A small cap is needed to hide the screw in a propeller's hub and finish its top. It turns with the propeller at up to 5,500 rpm, so it must run true and stay on, yet the user removes it with a fingernail to change the propeller.

Measure from the hub's shoulder, on the rotor axis, z up. A round spigot stands 2.4 mm above the shoulder, 4.4 mm across, with a groove 0.12 mm deep centred 0.9 mm up. Below the shoulder the hub is cut back to 5.5 mm across for 0.5 mm, then is 6.6 mm wide again. The screw's head stays inside the spigot. There are 20 mm free above the shoulder.

It will be dropped, stepped on and lost, so it has to cost next to nothing. 400,000 a year.

Everything here follows from a click fit that a nail can undo. PP suits it: the ring stretches over the spigot many times, and it can be stripped off the mould's core, so the bead needs no moving parts in the mould.

The bore is 4.44 mm, 0.04 mm larger than the spigot, which keeps the cap centred. A bead 0.12 mm high drops into the groove. Its sides slope, so it goes on with a push and comes off with a lift.

The rim is 6.6 mm across, flush with the hub below, and overhangs the cut-back part by 0.55 mm all round. A nail finds it from either side between the blades; over a blade, the leading edge stands in its way.

Above the rim the cap runs up to a point 7.8 mm over the shoulder. It is round throughout, so it adds no imbalance. The inside is hollow up to 2 mm below the tip, which saves material and avoids a thick core that would sink.

The model, in CadQuery:

```python
"""Propeller cap. The hub's shoulder, from which the brief measures, lies at z = HUB_TOP_Z here."""

import cadquery as cq

HUB_TOP_Z = 79.2
TIP_Z = 87
HUB_D = 6.6
SPIGOT_D = 4.4
SPIGOT_H = 2.4
CAP_PLAY, CAP_BEAD, CAP_BEAD_Z = 0.04, 0.12, HUB_TOP_Z + 0.9


def bead(r):
    """The ring in the cap and its groove in the hub's spigot, from below upward."""
    return [(r, CAP_BEAD_Z - 0.4), (r - CAP_BEAD, CAP_BEAD_Z - 0.1), (r - CAP_BEAD, CAP_BEAD_Z + 0.1), (r, CAP_BEAD_Z + 0.3)]


def make_propeller_cap():
    """Its ring clicks into the hub's groove, and a nail under its rim lifts it off."""
    r, seat = HUB_D / 2, (SPIGOT_D + CAP_PLAY) / 2
    return (
        cq.Workplane("XZ")
        .moveTo(r, HUB_TOP_Z)
        .threePointArc((r - 0.75, HUB_TOP_Z + 3.8), (0.35, TIP_Z))
        .polyline(
            [
                (0, TIP_Z),
                (0, TIP_Z - 2),
                (1.5, HUB_TOP_Z + 4),
                (seat, HUB_TOP_Z + SPIGOT_H + 0.2),
                *bead(seat)[::-1],
                (seat, HUB_TOP_Z + 0.15),
                (seat + 0.15, HUB_TOP_Z),
            ],
            includeCurrent=True,
        )
        .close()
        .revolve(360, (0, 0, 0), (0, 1, 0))
    )


result = make_propeller_cap()
```
